We need the arm of a sheet-metal clamp, 15,000 a year, that presses with 1,500 N at 80 mm from its shaft and withstands 4,750 N there, amid weld spatter. The shaft offers a 16 mm square on each side, 17.5 to 27 mm from the mid-plane, with a corner pointing along the arm, and separate caps with two M6 screws each, 15.5 mm before and behind the axis, hold the arm on; between the squares is a head 34 mm thick, which at full opening reaches 66.7 mm out along the arm. Behind the head the housing is 40 mm thick, and at full opening its edge runs behind the hub at 45° to the arm, 25 mm from the axis. Contour blocks fit a face 15 mm off the axis, with shims 12.4 mm wide and 6 H7 and 7 mm holes in turn at 106, 96, 86 and 76 mm.

The head must pass through the arm, so it has two legs, 35 mm apart and 9.5 mm thick, which join in a bridge 69.5 mm out. Beyond the bridge one tip, 12 mm wide and 20 mm high, ends at 112 mm. The innermost of the four holes starts in the bridge, the others lie in the tip.

A milled arm would start as a 2 kg block and lose over three quarters of it. At this volume I have it drop-forged in 42CrMo4. Heel, throat and back stay as forged, with large radii, and the hub's ends have 5° of draft.

Each leg takes half of the square in a vee, which centres without play. Under the vee the legs are 22 mm high, but only 15.7 mm measured square to the sloping back. That slope can't be filled up, since at full opening it clears the 40 mm housing by only 1.3 mm. About half of the 380 N m passes there, which gives 190,000/780 = 243 MPa before the notch effect.

Vees, tool face and holes are cut in one set-up, since their relation sets where the block meets the sheet.

The model, in CadQuery:

```python
"""Arm."""

import math
import cadquery as cq

M6 = (6, 1)
LEAD_IN = 0.3
RUN_OUT = 2.5  # pitches drilled beyond a blind thread
SQUARE = 16
SHAFT_L = 54
ARM_GAP = 35
HUB_W, LEG_LOW, LEG_HIGH, ELBOW_X = 41, 14.5, 36, 2.5
THROAT_R, ELBOW_R, HEEL_R = 9, 4, 12
HUB_DRAFT = 5  # both ends of the hub leave the forging die
BRIDGE_X, BRIDGE_END, BRIDGE_INNER_R, BRIDGE_OUTER_R = 69.5, 77, 3.5, 4
ARM_L, TIP_W, TOOL_FACE, TIP_H, TOOL_PAD_W = 112, 12, 15, 20, 20
TOOL_FIRST, TOOL_PITCH, TOOL_DOWEL, TOOL_CLEAR = 6, 10, 6, 7  # takes the 42 x 12.4 shims of size 40
TOOL_DOWELS = [ARM_L - TOOL_FIRST - k * TOOL_PITCH for k in (0, 2)]
TOOL_BOLTS = [ARM_L - TOOL_FIRST - k * TOOL_PITCH for k in (1, 3)]
CLAMP_PITCH = 31
CLAMP_Z = 22.5
CLAMP_THREAD = 10


def block(xs, ys, width):
    """A box between these x and y, its width centred on z = 0."""
    return cq.Workplane("XY", origin=(xs[0], ys[0], 0)).box(
        xs[1] - xs[0], ys[1] - ys[0], width, centered=(False, False, True)
    )


def legs():
    """x along the arm, y toward the work; without the notch."""
    slope = math.tan(math.radians(HUB_DRAFT))
    drop = (LEG_HIGH - ELBOW_X - HUB_W / 2) / (1 + slope)
    heel, throat, elbow = (-HUB_W / 2 - slope * drop, -drop), (HUB_W / 2 + slope * LEG_LOW, -LEG_LOW), (ELBOW_X, -LEG_HIGH)
    body = (
        cq.Workplane("XY")
        .polyline([(-HUB_W / 2, 0), heel, elbow, (ARM_L, -LEG_HIGH), (ARM_L, -LEG_LOW), throat, (HUB_W / 2, 0)])
        .close()
        .extrude(SHAFT_L / 2, both=True)
    )
    for corner, radius in ((heel, HEEL_R), (throat, THROAT_R), (elbow, ELBOW_R)):
        body = body.edges("|Z").edges(cq.selectors.NearestToPointSelector((*corner, 0))).fillet(radius)
    return body


def arm_plan(inner=BRIDGE_INNER_R):
    """Legs, bridge and tip as the work sees them."""
    ys = (-2 * LEG_HIGH, 2 * LEG_HIGH)
    gap = block((-HUB_W, BRIDGE_X), ys, ARM_GAP).edges("|Y").fillet(inner)
    return (
        block((-HUB_W / 2 - HEEL_R / 4, BRIDGE_END), ys, SHAFT_L)
        .edges("|Y and >X")
        .fillet(BRIDGE_OUTER_R)
        .union(block((BRIDGE_X, ARM_L), ys, TIP_W))
        .edges("|Y")
        .edges(cq.selectors.BoxSelector((BRIDGE_END - 1, -1, -TIP_W), (BRIDGE_END + 1, 1, TIP_W)))
        .fillet(inner)
        .cut(gap)
    )


body = legs().intersect(arm_plan())
body = body.cut(cq.Workplane("XY").polygon(4, SQUARE * math.sqrt(2)).extrude(SHAFT_L / 2, both=True))

# the two tool faces
for ys in ((-TOOL_FACE, 0), (-TOOL_FACE - 2 * TIP_H, -TOOL_FACE - TIP_H)):
    body = body.cut(block((BRIDGE_X - TOOL_PITCH, ARM_L), ys, TOOL_PAD_W))

tool_plane = cq.Workplane("ZX", origin=(0, -TOOL_FACE, 0))
for holes, d in ((TOOL_DOWELS, TOOL_DOWEL), (TOOL_BOLTS, TOOL_CLEAR)):
    body = (
        body.copyWorkplane(tool_plane)
        .pushPoints([(0, x) for x in holes])
        .cskHole(d, d + 2 * LEAD_IN, 90, depth=TIP_H)
    )

d, pitch = M6
result = (
    body.copyWorkplane(cq.Workplane("ZX"))
    .rarray(2 * CLAMP_Z, CLAMP_PITCH, 2, 2)
    .cskHole(d, d + 2 * LEAD_IN, 90, depth=CLAMP_THREAD)
    .copyWorkplane(cq.Workplane("ZX"))
    .rarray(2 * CLAMP_Z, CLAMP_PITCH, 2, 2)
    .hole(d - pitch, CLAMP_THREAD + RUN_OUT * pitch)
)
```
